Inside the head of a toy elephant, one piece must join the face to the two sides of the head. Take as datum the middle of the face's rear surface, at rivet height. The face has two 4 mm holes there, 3 mm left and right. The inner surfaces of the head's sides stand 12 mm left and right, each with a 4 mm hole 9 mm behind the datum. At each hole 6 mm of plate lies outside this piece, and a push rivet clamps 9 mm in all; its barb opens to 4.65 mm behind the last 2.3 mm of wall. Lifting the toy by its trunk pulls the face forward with about 7 N. 20,000 are needed a year.

Two surfaces facing each other and one across the front call for a U. Two separate angles would mean one more piece to fit.

The web is 24 mm wide, so its arms touch both sides of the head. It is 5.9 mm high and 3 mm thick. The arms run back 11.95 mm, with their holes at 9 mm.

The 7 N is shared by the two arms and bends the web over 7.5 mm, from the middle of an arm to the rivet: 3.5 x 7.5 = 26 N·mm. At a recessed hole the section modulus is 1.58 mm³, which gives 17 MPa. ABS carries that.

It is injection moulded, with slides for the arm holes. A channel for the barb would leave rims of only 0.45 mm, so the arms step back by 0.7 mm over their whole width from just before the hole to the tip. With the draft, 2.24 mm of wall is left at the middle of the hole, 0.06 mm under the rivet's 2.3. The barb still opens behind it, but it draws the plates together by only 0.05 mm, so the joint is left 0.01 mm loose and is not clamped. The step must be 0.64 mm deep instead of 0.7: 2.94 - 0.64 = 2.3 mm. The core still draws.

The part in CadQuery (millimetres):

```python
"""Face bracket. The origin is the brief's datum, on the web's front face; z runs back into the head."""

from math import cos, radians, sin
import cadquery as cq

PITCH = 6
T = 3  # plate thickness
HOLE = 4
SINK_D, SINK_FLOOR_D, SINK = 5, 4.8, 0.7  # recess round each hole, on both faces
EDGE_GAP = 0.1  # outlines are this much under the grid
CORNER = (PITCH - EDGE_GAP) / 2
BEND_CHAMFER = 1
DRAFT = 0.6
HOOD_X = 18
NECK_X = HOOD_X - T
SIDES = (1, -1)  # the arms at +x and -x


def span(holes):
    return holes * PITCH - EDGE_GAP


def centred(holes):
    return [(k - (holes - 1) / 2) * PITCH for k in range(holes)]


def rivet_hole(back_recess=True):
    """Cutter for one hole through a plate that lies on z = 0; without the back recess it serves the arms, which are stepped back instead."""
    back = [(HOLE / 2, T - SINK), (SINK_FLOOR_D / 2, T - SINK), (SINK_D / 2, T)] if back_recess else [(HOLE / 2, T)]
    return (
        cq.Workplane("XZ")
        .polyline([(0, 0), (SINK_D / 2, 0), (SINK_FLOOR_D / 2, SINK), (HOLE / 2, SINK), *back, (0, T)])
        .close()
        .revolve(360, (0, 0, 0), (0, 1, 0))
    )


def upstand(width, hole_z):
    """A bracket's wall, standing on z = 0 with its outer face on y = 0 and its tip rounded about the hole."""
    height = hole_z + width / 2
    inner = cq.Plane(origin=(0, T, T), xDir=(1, 0, 0), normal=(0, -cos(radians(DRAFT)), -sin(radians(DRAFT))))
    draft = cq.Workplane(inner).center(0, height / 2).rect(width + 2, height).extrude(-1)
    # a narrow wall is stepped back over its whole width
    step = (
        cq.Workplane(inner)
        .center(0, hole_z - T - SINK_D / 2 + height / 2)
        .rect(PITCH, height)
        .extrude(SINK)
    )
    hole = rivet_hole(False).rotate((0, 0, 0), (1, 0, 0), -90).translate((0, 0, hole_z))
    return (
        cq.Workplane("XZ")
        .moveTo(-width / 2, 0)
        .lineTo(width / 2, 0)
        .lineTo(width / 2, hole_z)
        .threePointArc((0, height), (-width / 2, hole_z))
        .close()
        .extrude(-T)
        .cut(draft)
        .cut(hole)
        .cut(step)
    )


def stirrup(half, depth, wall, web_holes, corner=BEND_CHAMFER):
    """A U whose web lies on z = 0 and whose walls stand at x = +-half."""
    part = cq.Workplane("XY").box(2 * half, depth, T, centered=(True, True, False))
    for side in SIDES:
        part = part.union(wall.rotate((0, 0, 0), (0, 0, 1), side * 90).translate((side * half, 0, 0)))
    part = part.edges("|Y").edges("<Z").chamfer(corner)
    for x, y in web_holes:
        part = part.cut(rivet_hole().translate((x, y, 0)))
    return part


wall = upstand(span(1), 1.5 * PITCH)

result = stirrup(NECK_X - T, span(1), wall, [(x, 0) for x in centred(2)])
```
